At each corner of an air hockey table a cap joins the side rail to the end rail and turns the puck back into play. Measure inward from the table's two outer edges, and up from the bed.

Both rails are 102 wide and 40 high, with a 3 mm radius on the playing side of the top and 8 on the outer side. They stop just short of 160 from the corner. The bed supports the cap from 42 inward. Nearer the edge, from 8 to 26, the cabinet walls' tops stand at a height of 9; the walls begin 72 from the corner.

Screws of 4.2 x 32 come up through the 16 mm bed at (62, 62), (70, 135) and (135, 70).

The puck is 75 across, hits hard and often, and must never wedge in the corner. Somebody may sit here: 800 N. Indoors; 20,000 a year.

An L with rounded corners in two planes is a moulding: black ABS, walls 3 mm, 1° draft, open below.

The field corner has a radius of 45. That is more than the puck's 37.5, so the puck touches at one point and rolls on. The outer corner has 40. The top edges repeat the rails' 3 and 8 mm radii, so the lines run through.

The underside is cut away by 9 mm over the outer 42 mm, which lets the cap sit on the bed and clear the walls. Only the ribs and the 3 mm end walls of its arms rest on the walls' tops; its outer wall hangs 5 mm outside them.

Three bosses reach from the top down to the bed, and each screw grips 16 mm of them. Through each boss a thin rib, 2.2 mm at its root, runs from the outer wall to the wall that the puck hits, and backs that wall where it would flex.

If that inner wall alone carried 800 N, its 97 x 3 mm of foot would see 2.8 MPa.

The ribs also carry somebody who sits on the outer side. If the top alone carried 800 N, spread over the outer 62 mm of an arm, it would see 800 x 31 / (160 x 3² / 6) = 103 MPa at the bosses, and ABS yields near 40. The outer wall stiffens it, but has nothing to stand on at the corner. So each rib runs on past its boss to the outer wall, and each arm has one more rib, 85 from the corner, from the outer wall to 62 inward. All are 2.2 mm at the root, and stand on the bed and, along the arms, on the walls' tops.

Let the 800 N fall on only 85 x 85 mm, which is 0.11 MPa. Between an arm's two ribs, 50 apart, the top sees 0.11 x 50² / 8 / (3² / 6) = 23 MPa. Right on the corner, 595 N of it falls outside the bed. The corner's rib takes about half, some 30 mm beyond the bed's support; 31 mm high with the top and 1.9 thick on average, it sees 300 x 30 / (1.9 x 31² / 6) = 30 MPa. Both stay under the 40.

CAD program (CadQuery, mm):

```python
"""Corner cap."""

import math
import cadquery as cq

DRAFT = 1
RAIL_W, RAIL_H, RAIL_LIP, RAIL_R = 102, 40, 9, 8
RAIL_T = 3
RAIL_FOOT = 60
CAP, CAP_R, FIELD_R = 160, 40, 45
CAP_SCREWS, CAP_RIBS = [(-62, -62), (-70, -135), (-135, -70)], (225, 180, 270)  # bosses, and the way that a rib runs through each
ARM_RIBS = [(-62, -85, 0), (-85, -62, 90)]  # the inner end of one more rib in each arm, and its way to the outer wall


def post(d, height, at, z=0, draft=DRAFT):
    """A round boss or core that rises from z, or hangs from it, with draft."""
    tip = d / 2 - abs(height) * math.tan(math.radians(draft))
    return cq.Workplane(obj=cq.Solid.makeCone(d / 2, tip, abs(height), cq.Vector(*at, z), cq.Vector(0, 0, height)))


def cap_body(wall=0):
    """The corner cap as a solid, or the room inside a wall of that thickness."""
    out, end, arm = -wall, wall - CAP, wall - RAIL_W
    corner_r, field_r = CAP_R - wall, FIELD_R + wall
    body = (
        cq.Workplane("XY")
        .moveTo(end, out)
        .lineTo(end, arm)
        .lineTo(arm - field_r, arm)
        .tangentArcPoint((arm, arm - field_r), relative=False)
        .lineTo(arm, end)
        .lineTo(out, end)
        .lineTo(out, out - corner_r)
        .tangentArcPoint((out - corner_r, out), relative=False)
        .close()
        .extrude(RAIL_H - wall, taper=DRAFT)
    )
    body = (
        body.faces(">Z").edges()
        .filter(lambda e: max(e.Center().x, e.Center().y) > -CAP_R)
        .fillet(RAIL_R - wall)
    )
    if not wall:
        body = (
            body.faces(">Z").edges()
            .filter(lambda e: max(e.Center().x, e.Center().y) < -CAP_R)
            .filter(lambda e: min(e.Center().x, e.Center().y) > end + 2)
            .fillet(RAIL_T)
        )
    return body


def cap_relief():
    """What the cap leaves free above the walls: all outside the rail's sole."""
    profile = [(RAIL_FOOT - RAIL_W, 0), (CAP, 0), (CAP, RAIL_LIP), (RAIL_FOOT - RAIL_W + 3, RAIL_LIP)]
    along_x = cq.Workplane("YZ").polyline(profile).close().extrude(2 * CAP, both=True)
    along_y = cq.Workplane("XZ").polyline(profile).close().extrude(2 * CAP, both=True)
    return along_x.union(along_y)


room = cap_body(RAIL_T)
rib = (
    cq.Workplane("XY")
    .rect(CAP, 2.2)
    .extrude(RAIL_H - RAIL_T, taper=0.55)
    .rotate((0, 0, 0), (1, 0, 0), 180)
)
for (x, y), angle in zip(CAP_SCREWS, CAP_RIBS):  # ribs back the wall that the puck hits, and hold up the outer side
    room = room.cut(rib.rotate((0, 0, 0), (0, 0, 1), angle).translate((x, y, RAIL_H - RAIL_T)))
for x, y, angle in ARM_RIBS:
    room = room.cut(rib.translate((CAP / 2, 0, 0)).rotate((0, 0, 0), (0, 0, 1), angle).translate((x, y, RAIL_H - RAIL_T)))

cap = cap_body().cut(room).cut(cap_relief())
for at in CAP_SCREWS:
    cap = cap.union(post(9.8, RAIL_T - RAIL_H, at, RAIL_H - RAIL_T))
    cap = cap.cut(post(3.6, RAIL_H - RAIL_T, at, draft=0.55))

result = cap
```
